The arm carries one rotor of a spraying drone and hides its power leads. All radii count from the aircraft's centre.

- Hub end: a pinch sleeve with a 30.2 mm bore from r 144 to 222, and a split clamp with a 30 mm bore from r 102 to 114.
- Two 4 mm pins stand in the clamp at r 108, one from below and one from above, with their tips 13.6 mm from the arm's axis. The arm slides inward onto the lower pin, which must set its depth and turn. The upper pin comes down afterwards.
- Motor end: a 30.2 mm bore from r 760 to a stop at r 812, with an M4 key screw from below at r 800.
- A plug 22.6 mm across its corners must pass right through, including a nylon lining 1.25 mm thick at the hub end.

The rotor lifts up to 170 N at r 850. Spray mist surrounds the arm. We build 1,800 a year.

The plug and its lining need a bore of more than 25.1 mm, and the sleeves ask for 30 mm outside. A drawn tube of 30 × 1.5 mm gives a 27 mm bore.

At the end of the hub sleeve the moment is 170 N × 628 mm = 107 N m. The section modulus is 912 mm³, so the stress is 117 MPa. 6061-T6 yields at about 275 MPa, so this common alloy is enough; it is anodised against the spray.

The tube is sawn to 712 mm, from r 100 to the stop at r 812. At r 108 a 4.1 mm hole goes through both walls, and a slot of the same width opens the lower one to the tube's end. The arm slides in until the slot's end meets the lower pin; the upper pin then drops into its hole and locks it. A second 4.1 mm cross hole at r 800 takes the key screw. Both places see little bending, so the holes cost no strength where it counts.

CAD program (FreeCAD, mm):

```python
"""Arm, drawn along Z: z is the radius from the aircraft's centre, and +X is the arm's underside.

The notch under its root slides up to the lower clamp's pin, which sets its depth and its turn; the upper clamp's pin then locks it."""

import FreeCAD as App
import Part
from FreeCAD import Vector

MOTOR_R = 850
CLAMP_R = 108
ARM_D, ARM_WALL = 30, 1.5
ARM_START = 100
ARM_KEY_HOLE = 4.1
POD_STOP_X = 38
POD_KEY_X = 50
ARM_END = MOTOR_R - POD_STOP_X

TO_X = Vector(1, 0, 0)

length = ARM_END - ARM_START
start = Vector(0, 0, ARM_START)
tube = Part.makeCylinder(ARM_D / 2, length, start).cut(
    Part.makeCylinder(ARM_D / 2 - ARM_WALL, length, start)
)

key_r = ARM_KEY_HOLE / 2
pod_hole = Part.makeCylinder(key_r, 2 * ARM_D, Vector(-ARM_D, 0, MOTOR_R - POD_KEY_X), TO_X)
clamp_hole = Part.makeCylinder(key_r, ARM_D, Vector(-ARM_D, 0, CLAMP_R), TO_X)

# The notch is open at the root and ends in a half round at the clamp's pin
a = Vector(0, -key_r, ARM_START)
b = Vector(0, -key_r, CLAMP_R)
top = Vector(0, 0, CLAMP_R + key_r)
c = Vector(0, key_r, CLAMP_R)
d = Vector(0, key_r, ARM_START)
profile = Part.Wire([
    Part.LineSegment(a, b).toShape(),
    Part.Arc(b, top, c).toShape(),
    Part.LineSegment(c, d).toShape(),
    Part.LineSegment(d, a).toShape(),
])
notch = Part.Face(profile).extrude(Vector(ARM_D, 0, 0))

arm = tube.cut(pod_hole).cut(clamp_hole).cut(notch)

result = arm
Part.show(result)
```
